In a small walking robot's arm, this part ties the free end of the shoulder servo to the elbow servo below it, which swings through 100°. Measured from the middle of the elbow axis, the shoulder servo's end face (32 mm along the axis, 24 mm across) lies 36.5 mm above, with four M2 threads at ±10.5 mm along and ±5 mm across, and corners cut back by 4 × 5.5 mm; the elbow servo's 19 mm output disc ends 19.5 mm to one side, with pilots for 2 mm screws on a 12.4 mm circle and a raised tapered key 7 mm wide and 1.3 mm high, while on the other side an 8 mm journal has its retaining flange 21.85 mm out. Either servo can stall at 1.2 N m; use is indoors, and 4,000 are needed a year.

Stall torque and a journal opposite the disc call for a fork that holds the servo on both sides. I mould it in PA6-GF30: at this volume the key's groove, dowels and screw seats then cost no extra operation.

The cheeks are 3 mm thick, pocketed to a 2 mm web between crossed ribs. If one cheek takes all 1.2 N m, its 19.2 mm wide web sees 1,200 / (2 × 19.2² / 6) ≈ 10 MPa. The groove lets the fork slide over the raised key, which then carries the torque; three screws only clamp. The other cheek has an 8.2 mm bore and is sunk to 21.5 mm round it, which leaves 0.35 mm end play under the flange.

On the 3 mm base, two 2.5 mm dowels stand in cut-back corners of the shoulder servo, so the four M2 screws needn't locate it. The mouth is flared for assembly. Each cheek also has two small bosses with pilots, and the base a ring of five holes round a larger one. Nothing at this joint uses them, so they are to be left out before the mould is cut.

The part in build123d (millimetres):

```python
"""Elbow bracket, drawn upside down: the origin is the middle of the elbow axis, and the shoulder servo lies toward -Z."""

import math
from functools import cache
from build123d import *

ELBOW_Z = 247
SHOULDER_Z = 317
SERVO_FAR = 33.5
SERVO_W = 24
SERVO_SIDE = SERVO_W / 2
HORN_FACE = 19.5
HORN_CIRCLE = 6.2
LEDGE_Z = 12
LEDGE_W = 5.5
END_Y, END_Z = 5, 10.5  # M2 fixings in the far end
END_HOLES = [(x, y) for x in (-END_Z, END_Z) for y in (-END_Y, END_Y)]
HORN_FIVE = [(HORN_CIRCLE * math.cos(math.radians(a)), HORN_CIRCLE * math.sin(math.radians(a))) for a in (0, 120, -120, 60, -60)]
HORN_HOLES = HORN_FIVE[:3]  # three screws where an idler shares the load, five where the horn alone carries a limb
HORN_KEY, HORN_KEY_TAPER, HORN_KEY_PLAY = (7, 8, 1.3), 2, 0.03  # width of its round end, reach and height; degrees
CLEAR_D, PILOT_D = 2.2, 1.6  # for 2 mm screws
BOSS_D = 4.2
LEAD_IN = 0.3
CHEEK, WEB, BASE, HUB_R = 3, 2, 3, 9.6
CHEEK_OUT = HORN_FACE + CHEEK
BUSH_D = 8
DOWEL_D, DOWEL_H, DOWEL_PLAY = 2.5, 1.4, 0.05  # on a bracket's base: they stand in two corners of the servo's far end
DOWELS = [(s * (LEDGE_Z + DOWEL_D / 2 + DOWEL_PLAY), s * (SERVO_SIDE - LEDGE_W + DOWEL_D / 2 + DOWEL_PLAY)) for s in (1, -1)]
ELBOW_REACH = SHOULDER_Z - ELBOW_Z - SERVO_FAR
COVER_PILOT = (5, 13)  # bosses on each cheek: to each side, and from the axis toward the base
COVER_SEAT = CHEEK_OUT + 1
X = Vector(1, 0, 0)
Z = Vector(0, 0, 1)
SIDEWAYS, FORWARD = Plane.YZ, Plane.XZ


def tan(degrees):
    return math.tan(math.radians(degrees))


@cache
def outline(corners):
    """A face through corners, each rounded by its radius; a fourth number bows the next side outward."""
    with BuildSketch() as sketch:
        with BuildLine():
            for a, b in zip(corners, (*corners[1:], corners[0])):
                SagittaArc(a[:2], b[:2], -a[3]) if len(a) > 3 else Line(a[:2], b[:2])
        make_face()
        for u, v, radius, *_ in corners:
            if radius:
                fillet(sketch.vertices().sort_by_distance((u, v, 0))[0], radius)
    return sketch.face()


def prism(plane, corners, low, high):
    return Solid.extrude(outline(corners).moved(Pos(0, 0, low)), (0, 0, high - low)).moved(plane.location)


def rod(at, way, diameter, length, draft=0):
    base = Plane(tuple(at), z_dir=way)
    return Solid.make_cone(diameter / 2, diameter / 2 + length * tan(draft), length, base) if draft else Solid.make_cylinder(diameter / 2, length, base)


def lead_in(at, way, diameter, size=LEAD_IN):
    """The chamfer at the mouth of a hole."""
    return rod(at, way, diameter + 2 * size, size + 0.1, -45)


def dowel(at, way, diameter, length):
    """A pin with a chamfered tip."""
    return rod(at, way, diameter, length - LEAD_IN).fuse(rod(Vector(at) + way * (length - LEAD_IN), way, diameter, LEAD_IN, -45))


def key_outline(reach, play=0):
    """The horn's key: its round end centres a bracket, and its tapered flanks, which run toward -x, carry the torque."""
    radius = HORN_KEY[0] / 2 + play
    u, v, _ = Vector(0, radius).rotate(Axis.Z, -HORN_KEY_TAPER)
    tail = v + (reach + u) * tan(HORN_KEY_TAPER)
    with BuildSketch() as sketch:
        with BuildLine():
            Polyline((u, v), (-reach, tail), (-reach, -tail), (u, -v))
            ThreePointArc((u, -v), (radius, 0), (u, v))
        make_face()
        fillet(sketch.vertices().group_by(Axis.X)[0], 1 + play)
    return sketch.face()


def key_pocket(plane, depth=HORN_KEY[2] + 0.1):
    """The seat for a horn's key, with its lead-in."""
    levels = ((0, HORN_KEY_PLAY + LEAD_IN), (LEAD_IN, HORN_KEY_PLAY), (depth, HORN_KEY_PLAY))
    with BuildPart() as pocket:
        loft([key_outline(HORN_KEY[1] + 0.1 + play, play).moved(Pos(0, 0, z)) for z, play in levels], ruled=True)
    return pocket.part.moved(plane.location)


def cheek_inside(z, face=HORN_FACE):
    """Where the drafted inside of a cheek lies, z from the axis: it meets the horn on the screws' circle."""
    return face + (z + HORN_CIRCLE) * tan(0.53)


def cheek_outline(reach, hub):
    foot = hub + reach * tan(0.7)
    with BuildSketch() as sketch:
        with BuildLine():
            Polyline((-hub, 0), (-foot, -reach), (foot, -reach), (hub, 0))
            ThreePointArc((hub, 0), (0, hub), (-hub, 0))
        make_face()
    return sketch.sketch


@cache
def fork_room(reach, horn=HORN_FACE, idler=HORN_FACE, idler_hub=HUB_R):
    """The room between a bracket's cheeks, flared at its mouth. The horn's key slides home along a groove in the cheek at -x."""
    floor = BASE - reach
    cheek = lambda face, hub: ((cheek_inside(floor, face), floor, 1.5), (cheek_inside(hub - 2.5, face), hub - 2.5, 0), (face + 1.4, hub + 1.5, 0), (face + 1.4, 13, 0))
    groove = Plane((-cheek_inside(0, horn), 0, 0), x_dir=(tan(0.53), 0, -1), z_dir=(-1, 0, -tan(0.53)))
    with BuildPart() as room:
        add(prism(FORWARD, (*cheek(idler, idler_hub), *((-x, z, r) for x, z, r in reversed(cheek(horn, HUB_R)))), -15, 15))
        extrude(key_outline(12.5, HORN_KEY_PLAY).moved(groove.offset(-1).location), 1 + HORN_KEY[2], groove.z_dir)
    return room.solid()


def horn_holes(at, way):
    """In a cheek, from its outside: the way to the horn's own screw, and three counterbored holes."""
    seats = [Vector(at) - Z * u + Z.cross(way) * v for u, v in HORN_HOLES]
    return [rod(at, way, 5.5, CHEEK), *(rod(seat, way, d, depth) for seat in seats for d, depth in ((CLEAR_D, CHEEK + 0.1), (4.1, CHEEK - WEB)))]


def bush_bore(at, way):
    return [rod(at, way, BUSH_D + 0.2, CHEEK), lead_in(at, way, BUSH_D + 0.2)]


def lattice(width, low, high, bays):
    """The pockets between crossed ribs."""
    pitch = (high - low) / bays
    with BuildSketch() as sketch:
        with Locations((0, (low + high) / 2)):
            Rectangle(width, high - low)
        with Locations(*[(0, low + pitch * (k + 0.5)) for k in range(bays)]):
            for lean in (1, -1):
                Rectangle(2 * width, 1, rotation=lean * math.degrees(math.atan2(pitch, width)), mode=Mode.SUBTRACT)
    return [face for face in sketch.faces() if face.area > 2]


@cache
def u_bracket(reach, on_horn=False):
    """The joint's axis is X and the base lies below it; the cheek at -x takes the horn, the other the bush.
    The base has dowels for a servo's far end, or, if it goes on a horn, a seat for the key and sockets for another bracket's dowels."""
    floor, pilots = BASE - reach, [(s * COVER_PILOT[0], -COVER_PILOT[1]) for s in (1, -1)]
    with BuildPart() as bracket:
        with BuildSketch(SIDEWAYS):
            add(cheek_outline(reach, HUB_R))
        extrude(amount=CHEEK_OUT, both=True)
        add(fork_room(reach), mode=Mode.SUBTRACT)
        add([rod((s * COVER_SEAT, y, z), -X * s, BOSS_D, 1.5, 2) for s in (1, -1) for y, z in pilots])
        with BuildSketch(SIDEWAYS), Locations(*pilots):
            Circle(PILOT_D / 2)
        extrude(amount=COVER_SEAT, both=True, mode=Mode.SUBTRACT)
        add([lead_in((s * COVER_SEAT, y, z), -X * s, PILOT_D) for s in (1, -1) for y, z in pilots], mode=Mode.SUBTRACT)
        for side in (1, -1):
            with BuildSketch(SIDEWAYS.offset(side * CHEEK_OUT)):
                add(lattice(2 * HUB_R - 3, floor + 0.5, -COVER_PILOT[1] - 3, max(round((reach - 20) / 10), 1)))
                if side > 0:
                    Circle(HUB_R - 1.25)
            extrude(amount=-side * (CHEEK - WEB), mode=Mode.SUBTRACT)
        add(horn_holes((-CHEEK_OUT, 0, 0), X) + bush_bore((HORN_FACE + WEB, 0, 0), -X), mode=Mode.SUBTRACT)
        with Locations((0, 0, floor)):
            Hole(2.75, BASE)
            with Locations(*HORN_FIVE):
                CounterBoreHole(CLEAR_D / 2, 2.05, BASE - WEB, BASE)
            with Locations(*END_HOLES):
                Hole(CLEAR_D / 2, BASE)
        with BuildSketch(Plane.XY.offset(floor)), Locations(*END_HOLES):
            RegularPolygon(2.05, 6, major_radius=False)  # takes a screw's head, or traps an M2 nut
        extrude(amount=WEB - BASE, mode=Mode.SUBTRACT)
        add([lead_in((x, y, floor), -Z, 4.1, 0.4) for x, y in END_HOLES], mode=Mode.SUBTRACT)
        if on_horn:
            socket = DOWEL_D + 2 * DOWEL_PLAY
            add(key_pocket(Plane.XY.offset(-reach)), mode=Mode.SUBTRACT)
            add([hollow for x, y in DOWELS for hollow in (rod((x, -y, -reach), Z, socket, DOWEL_H + 0.2), lead_in((x, -y, -reach), Z, socket))], mode=Mode.SUBTRACT)
        else:
            add([dowel((x, y, -reach), -Z, DOWEL_D, DOWEL_H) for x, y in DOWELS])
    return bracket.part


result = u_bracket(ELBOW_REACH)
```
